Two joints of a robot arm, turret and elbow, each need a wheel that runs with a hardened steel worm: single start, right-handed, module 2.5, 28.5 mm pitch diameter, its axis 63 mm from the wheel's and in the plane z = 0. The wheel must drive its shaft through two steel cones that grip it from inside, each 80 mm across at the large face and tapering at 12 degrees over 5.5 mm toward the other, with the large faces at z = 3.5 and -10; a bearing boss of 75 mm reaches in to z = 4.5. Rated torque is 105 N m and the cones slip at 190, the greased housing is 106.5 mm in bore, and 120 wheels are wanted a year.

The centre distance leaves a pitch diameter of 2 × 63 - 28.5 = 97.5 mm, which is 39 teeth. Phosphor bronze runs against a hardened worm without seizing.

At slip the teeth carry 190 / 0.04875 = 3.9 kN. On a straight-cut wheel the worm would touch only near the middle. I turn a throat into the 103.5 mm rim and hob by radial infeed, so the teeth wrap round the worm over the 20 mm width. The flanks ease off toward the faces to let grease in.

The bore is two hollow cones of 12 degrees that meet at a 77.1 mm waist. The first starts at the face, z = -10. From z = 3.5 on, the bore is a plain 80 mm, which clears the bearing boss by 2.5 mm. About 5.6 mm of rim remains under the teeth.

The model, in FreeCAD:

```python
"""Worm wheel."""

from math import acos, atan, cos, degrees, pi, radians, sin, tan

import FreeCAD as App
import Part
from FreeCAD import Vector


def polar(r, angle, z):
    return Vector(r * cos(radians(angle)), r * sin(radians(angle)), z)


OUTER_BEARING_Z = 4
SHIM_T = 0.5
CONE_D = 80
CONE_T = 5.5
CONE_GAP = 2.5
STEEL_CONE_ANGLE = 12
CLUTCH_TOP = OUTER_BEARING_Z - SHIM_T
CLUTCH_BACK = CLUTCH_TOP - 2 * CONE_T - CONE_GAP

# turret and elbow
module, teeth, worm_d = 2.5, 39, 28.5
half, wheel_d, recess = 10, 103.5, CONE_D
x = -(worm_d + module * teeth) / 2
lead = pi * module
helix = degrees(atan(module / worm_d))
hob_r = worm_d / 2 + 1.25 * module
throat_r = worm_d / 2 - module + 0.05
WORM_BACKLASH, ROOT_RISE, FACE_RELIEF = 0.3, 0.27, 0.15


def flank(module, teeth, backlash, shift=0):
    """(radius, half the tooth's angle) up a 20 degree involute; the hob stands `shift` further out."""
    pitch_r, pressure = module * teeth / 2, radians(20)
    base, root, tip = pitch_r * cos(pressure), pitch_r - 1.25 * module + shift, pitch_r + module + shift
    radii = [max(base, root) + (tip - max(base, root)) * share for share in (0, 0.15, 0.4, 0.7, 1)]
    at_base = (pi * module / 2 + 2 * shift * tan(pressure) - backlash) / (2 * pitch_r) + tan(pressure) - pressure
    return [(r, degrees(at_base - tan(acos(base / r)) + acos(base / r))) for r in radii]


def cone_seats(angle):
    """Corners (radius, z) of a gear's two hollow cones."""
    waist = (CLUTCH_BACK + CLUTCH_TOP) / 2
    return [(CONE_D / 2, CLUTCH_BACK), (CONE_D / 2 - (CLUTCH_TOP - waist) * tan(radians(angle)), waist), (CONE_D / 2, CLUTCH_TOP)]


def hob_rise(z):
    """How much further out the flanks stand off the wheel's middle: they wrap the worm, and ease off at the faces to let grease in."""
    return z ** 2 / (2 * hob_r) * (1 - FACE_RELIEF * (z / half) ** 2)


def hob_setting(rise):
    """Backlash and shift of the section in which the flanks have risen so far."""
    shift = ROOT_RISE * rise  # the roots, which bear nothing, rise less than the flanks
    return WORM_BACKLASH - 2 * (rise - shift) * tan(radians(20)), shift


def wheel_blank():
    corners = [(wheel_d / 2, -half), (wheel_d / 2, half), (recess / 2, half), *reversed(cone_seats(STEEL_CONE_ANGLE))]
    points = [Vector(r, 0, z) for r, z in corners]
    section = Part.Face(Part.makePolygon(points + points[:1]))
    return section.revolve(Vector(0, 0, 0), Vector(0, 0, 1), 360)


def spline(points):
    curve = Part.BSplineCurve()
    curve.interpolate(points)
    return curve.toShape()


pitch, sections = 360 / teeth, []
for z in ((half + 0.3) * k / 3 for k in range(-3, 4)):
    curve = flank(module, teeth, *hob_setting(hob_rise(z)))
    curve.append((1.5 * curve[-1][0] - curve[-2][0] / 2, 1.5 * curve[-1][1] - curve[-2][1] / 2))
    twist = pitch * z * tan(radians(helix)) / lead
    near = [polar(r, twist + angle, z) for r, angle in curve]
    far = [polar(r, twist + pitch - angle, z) for r, angle in curve]
    peak = polar(curve[-1][0] + 2, twist + pitch / 2, z)
    sections.append(Part.Wire([
        spline(near),
        Part.makeLine(near[-1], peak),
        Part.makeLine(peak, far[-1]),
        spline(far[::-1]),
        Part.makeLine(far[0], near[0]),
    ]))
gap = Part.makeLoft(sections, True, False, False, 8)

wheel = wheel_blank().cut(Part.makeTorus(-x, throat_r))
# the seam of the round faces falls in a tooth gap, so every tooth tip stays whole
wheel = wheel.rotated(Vector(0, 0, 0), Vector(0, 0, 1), pitch / 2)
wheel = wheel.cut([gap.rotated(Vector(0, 0, 0), Vector(0, 0, 1), pitch * i) for i in range(teeth)])

result = wheel
Part.show(result)
```
